Between the greased gear and the dry motor of a small actuator stands a wall that also carries the motor shaft's rear bearing at 6,000 rpm. Rearwards from the ring gear's face, a 23.994 mm hub 2 mm long centres it, six M2 threads lie on a 30 mm circle and a 34 x 1 mm O-ring faces it; the housing's 39 mm bore surrounds it and must be sealed, and windings begin at 4.3 mm outside a 30 mm diameter. It holds a sliding 10 x 15 x 4 mm bearing from 3 mm on, a 14 mm wave spring, 0.8 mm high when it pushes with 23 N, and a 10 x 14 x 3 mm shaft seal; the rotor, a cup with a 19.2 mm bore, reaches over from 7.5 mm to its floor at 12 mm, and the bearing's outer ring may slide back 0.2 mm at most before a firm stop. Yearly need: 3,000.

Aluminium 6061-T6 is enough for these loads. The piece is round, so it is turned, then drilled for its screws.

A 3.8 mm disc, 38.9 mm across, fills the housing's bore. Its rim has a groove 2 mm wide for an O-ring of 1.5 mm cord. The six screw heads are sunk below the rear face, clear of the windings.

The disc and an 18.4 mm boss behind it hold bearing, spring and seal in line. The boss stands inside the rotor cup with 0.4 mm all round and 0.4 mm to the cup's floor, so seal and motor share the same length.

The bearing's seat is 15.008 mm, so the outer ring can slide under the spring. A shoulder round the spring stands 0.15 mm behind the bearing and is the firm stop. Seat, gear face and hub bore are finished in one holding, to keep the shaft in line with the gear.

The model, in build123d:

```python
"""Partition. z runs rearwards, and the ring gear's face lies at z = 19."""

import math
from build123d import *

EDGE = 0.3  # lead-in chamfer
SEAT_PLAY = 0.008
CLEARANCE = {2: 2.2, 2.5: 2.9, 3: 3.4}
WAIST_D = 39
GEAR_HUB_D = 24
GEAR_SCREWS, GEAR_PCD = 6, 30  # M2, they pass outside the rotor
BEARING_D = 15
BEARING_W = 4
REAR_BEARING_Z = 22
PARTITION_Z, PARTITION_BACK_Z, PARTITION_STEP_Z = 19, 22.8, 24.2
PARTITION_STEP_D, PARTITION_BOSS_D, PARTITION_LIP_D = 25, 18.4, 12.4
PARTITION_RELIEF_Z, PARTITION_SINK_D, PARTITION_SINK_Z = 21.6, 4.2, 20.7
WASHER_Z = REAR_BEARING_Z + BEARING_W
WASHER_H = 0.8
WASHER_SEAT_D, END_FLOAT = 14.2, 0.15  # a shoulder round the wave spring stops the bearing after this travel
SHAFT_SEAL_D, SHAFT_SEAL_Z, SHAFT_SEAL_W = 14, 27.6, 3
WAIST_RING_BORE = 36.5
WAIST_GROOVE_Z = 19.9
WAIST_GROOVE_W = 2
BEARING_SEAT_D = BEARING_D + SEAT_PLAY
PARTITION_END_Z = SHAFT_SEAL_Z + SHAFT_SEAL_W
PARTITION_OUTSIDE = [
    (WAIST_D - 0.1, PARTITION_Z, 0.2), (WAIST_D - 0.1, PARTITION_BACK_Z, 0.2), (PARTITION_STEP_D, PARTITION_BACK_Z),
    (PARTITION_STEP_D, PARTITION_STEP_Z, EDGE), (PARTITION_BOSS_D, PARTITION_STEP_Z), (PARTITION_BOSS_D, PARTITION_END_Z, EDGE)]
PARTITION_SEAL_SEAT = [(SHAFT_SEAL_D, PARTITION_END_Z, EDGE), (SHAFT_SEAL_D, SHAFT_SEAL_Z), (PARTITION_LIP_D, SHAFT_SEAL_Z)]
PARTITION_INSIDE = [
    (PARTITION_LIP_D, WASHER_Z + WASHER_H), (WASHER_SEAT_D, WASHER_Z + WASHER_H), (WASHER_SEAT_D, WASHER_Z + END_FLOAT),
    (BEARING_SEAT_D, WASHER_Z + END_FLOAT), (BEARING_SEAT_D, PARTITION_RELIEF_Z, EDGE), (GEAR_HUB_D, PARTITION_RELIEF_Z), (GEAR_HUB_D, PARTITION_Z, EDGE)]
PARTITION_SECTION = [*PARTITION_OUTSIDE, *PARTITION_SEAL_SEAT, *PARTITION_INSIDE]


def polar(radius, angle):
    return radius * math.cos(math.radians(angle)), radius * math.sin(math.radians(angle))


def bolt_circle(pcd, count, start=0):
    return [polar(pcd / 2, start + k * 360 / count) for k in range(count)]


GEAR_PLACES = bolt_circle(GEAR_PCD, GEAR_SCREWS)


def chamfered(corners):
    """The points of a closed turned section, with its chamfers worked out."""
    points = []
    for k, (d, z, *chamfer_size) in enumerate(corners):
        if not chamfer_size:
            points.append((d, z))
            continue
        for other_d, other_z, *_ in (corners[k - 1], corners[(k + 1) % len(corners)]):
            share = chamfer_size[0] / math.hypot((other_d - d) / 2, other_z - z)
            points.append((d + share * (other_d - d), z + share * (other_z - z)))
    return points


def half_section(corners):
    with BuildSketch(Plane.XZ) as section:
        Polygon(*[(d / 2, z) for d, z in chamfered(corners)], align=None)
    return section.sketch


with BuildPart() as partition:
    revolve(half_section(PARTITION_SECTION), Axis.Z)
    with BuildSketch(Plane.XY.offset(WAIST_GROOVE_Z)):
        Circle(WAIST_D / 2)
        Circle(WAIST_RING_BORE / 2, mode=Mode.SUBTRACT)
    extrude(amount=WAIST_GROOVE_W, mode=Mode.SUBTRACT)
    with Locations(*[(x, y, PARTITION_BACK_Z) for x, y in GEAR_PLACES]):
        CounterBoreHole(CLEARANCE[2] / 2, PARTITION_SINK_D / 2, PARTITION_BACK_Z - PARTITION_SINK_Z)

result = partition.part
```
